Blade and hook of a pair of pruning shears turn on this bolt. Take the jaws' sliding plane as z = 0, with the blade above and the hook below.

- Blade: 3.1 mm thick, 10 mm bore; it turns through about 45° at every cut.
- Hook: 3.75 mm thick, tapped M8 × 1, with the thread's mouth countersunk at 90° to 8.8 mm on the blade's side. Behind it sits a thin M8 × 1 nut, 4 mm high and 13 mm across flats, which locks the setting.
- The blade's end play is set to 0.02 mm at assembly. The owner must be able to take up later wear with common hand tools, and to hold the bolt still while tightening the nut.
- Side load from the blade: 900 N.
- The front is visible and brushes past twigs, so nothing there may snag or collect sap.
- Rain and grit; 100,000 a year.

The blade needs a smooth, hard bearing and the hook a firm thread, so the bolt has two diameters: a 9.95 mm shank in the bore and M8 × 1 below it. The shank is only 2.7 mm long. Its shoulder stays 0.4 mm clear of the hook, so turning the bolt further in still draws the head onto a worn blade.

The head is 16.5 mm wide, which spreads its hold on the blade, and 3.5 mm high with a 2 mm rounded edge. It has no drive to fill with sap. The 3 mm hexagon socket is in the tail instead, which stands about 1 mm out of the nut, so a key holds the bolt while a spanner turns the nut.

The 900 N acts about 2.3 mm above the hook's thread and bends the bolt's thread root with roughly 70 MPa, which is little for hardened 23MnB4. The bolt is cold headed with its socket, then thread rolled, hardened, ground on the shank and coated with black zinc flake.

CAD program (CadQuery, mm):

```python
"""Pivot bolt. Here z = 0 is the head's underside, 3.12 mm above the jaws' sliding plane."""

import math

import cadquery as cq

HEAD_D, HEAD_H, HEAD_ROUND = 16.5, 3.5, 2
SHANK_D = 9.95
SHANK_L = 2.7
SHANK_LEAD = 0.25
THREAD_D = 8
BOLT_L = 12
POINT = 0.6
KEY = 3
KEY_DEPTH = 3


bolt = (
    cq.Workplane("XY")
    .circle(HEAD_D / 2)
    .extrude(HEAD_H)
    .faces(">Z")
    .edges()
    .fillet(HEAD_ROUND)
    .faces("<Z")
    .workplane()
    .circle(SHANK_D / 2)
    .extrude(SHANK_L)
    .faces("<Z")
    .edges()
    .chamfer(SHANK_LEAD)
    .faces("<Z")
    .workplane()
    .circle(THREAD_D / 2)
    .extrude(BOLT_L - SHANK_L)
    .faces("<Z")
    .edges()
    .chamfer(POINT)
)

# Socket for the hexagon key that sets the bolt and holds it while the nut is tightened
socket = (
    cq.Workplane("XY", origin=(0, 0, -BOLT_L))
    .polygon(6, KEY / math.cos(math.pi / 6))
    .extrude(KEY_DEPTH)
)

result = bolt.cut(socket)
```
